- Cuts hair against the inside of a nose trimmer's slotted steel guard.
- Datum: the underside of the guard's crown, on its axis; depths downward.
- Crown: flat from the 3.5 mm port to 5.57 across, then a 45 degree shoulder down to depth 0.45 (6.47 across), then a cone that opens by 8 degrees a side to 7.0 at depth 2.35.
- Guard's slots: nine, 0.6 wide, down to depth 2.1.
- Rotor: a 5 mm plastic stem, top at depth 3.2, solid down to 4.0 below that. It holds the blade.
- Motion: 8,000 rpm, clockwise seen from the tip. A spring pushes the blade up with 0.17 N.
- Grinding scatters by 0.0075 mm. Any blade must fit any guard.
- Wet hair, 26 hours' running in five years without sharpening. 300,000 a year.

An edge that must last without sharpening in the wet calls for hardened 420 stainless. Strip of 0.3 mm can be stamped, then ground in stacks after hardening, for which the blank carries 0.05 mm on its edges.

The blade is a U. Its throat is 3.2 mm wide, so hair from the port falls between two horns. Their edges follow the guard's shoulder and cone to depth 2.2, just past the slots' ends. At the side I leave 0.015 mm, twice the grinding scatter: every blade then seats on its horns' ends, where the spring holds it, and none jams in the cone.

Each edge runs on a land of 0.1 mm with a 45 degree bevel behind it. The lands lie on opposite faces, so both lead. On full teeth the pressure would be 0.17 N / (2 x 1 x 0.1 mm²) = 0.85 MPa; the slots that cross the ends raise it. Below, a shank of 3 x 3 mm with a 1.5 mm hole anchors the blade in the stem.

CAD program (CadQuery, mm):

```python
"""Blade, lying flat. The origin is on the axis at the stem's top, 3.2 mm under the guard's crown; y points up to the tip."""

from math import radians, tan
import cadquery as cq

GUARD_D = 7.5
GUARD_BORE = 7
TAPER = 8
TAPER_L = 2.35
CORNER = 0.45
BLADE_T, BLADE_H, EDGE_L, BEVEL, LAND, BLADE_STOCK = 0.3, 3.2, 2.2, 45, 0.1, 0.05
SIDE_GAP = 0.015  # a side, at taper and shoulder: twice the scatter of grinding, so that the blade always seats on its end
THROAT_W, THROAT_Y, SHANK_W, SHANK_L, ANCHOR_D = 3.2, 1, 3, 3, 1.5
ROTOR_D = 5


def taper_r(depth):
    """The radius of the guard's taper, so far under its crown."""
    return GUARD_BORE / 2 - (TAPER_L - depth) * tan(radians(TAPER))


def shear_line(top, depth=TAPER_L):
    """The guard's taper and shoulder, as ground. The blade follows them with a gap, and its end takes the spring's force."""
    return [(taper_r(depth), top - depth), (taper_r(CORNER), top - CORNER), (taper_r(CORNER) - CORNER, top)]


def cutting_edge():
    """A horn's leading face lies beside the axis, on a chord of the guard."""
    sag = BLADE_T**2 / (8 * taper_r(0))
    return [(x - sag - SIDE_GAP, y) for x, y in shear_line(BLADE_H, BLADE_H + 1)]


def blade_outline():
    """As stamped, with grinding stock on its edges."""
    edge = [(x + BLADE_STOCK, y + BLADE_STOCK, 0.15) for x, y in shear_line(BLADE_H, EDGE_L)]
    half = [(SHANK_W / 2, -SHANK_L, 0.5), (SHANK_W / 2, 0, 0.2), (ROTOR_D / 2 + 0.5, 0, 0.2), *edge,
            (THROAT_W / 2, BLADE_H + BLADE_STOCK, 0.15), (THROAT_W / 2, THROAT_Y, 0.8)]
    return half + [(-x, y, radius) for x, y, radius in reversed(half)]


def blade_blank():
    corners = blade_outline()
    blank = (
        cq.Workplane("XY")
        .polyline([(x, y) for x, y, _ in corners]).close()
        .moveTo(0, -SHANK_L / 2).circle(ANCHOR_D / 2)
        .extrude(BLADE_T / 2, both=True)
    )
    for x, y, radius in corners:
        blank = blank.edges(cq.selectors.NearestToPointSelector((x, y, 0))).fillet(radius)
    return blank


horn_outline = [(0, -1), *cutting_edge(), (0, BLADE_H)]
horn = (
    cq.Workplane("XY", origin=(0, 0, BLADE_T / 2 - LAND))
    .polyline(horn_outline).close().extrude(LAND)
    .polyline(horn_outline).close().extrude(-BLADE_T, taper=90 - BEVEL)
)
# what is ground off one horn: the edge keeps a land to run on, with the bevel behind it
ground = (
    cq.Workplane("XY")
    .box(GUARD_D, GUARD_D, BLADE_T, centered=(False, True, True))
    .translate((THROAT_W / 2, 0, 0))
    .cut(horn)
)
blade = blade_blank().cut(ground).cut(ground.rotate((0, 0, 0), (0, 1, 0), 180))

result = blade
```
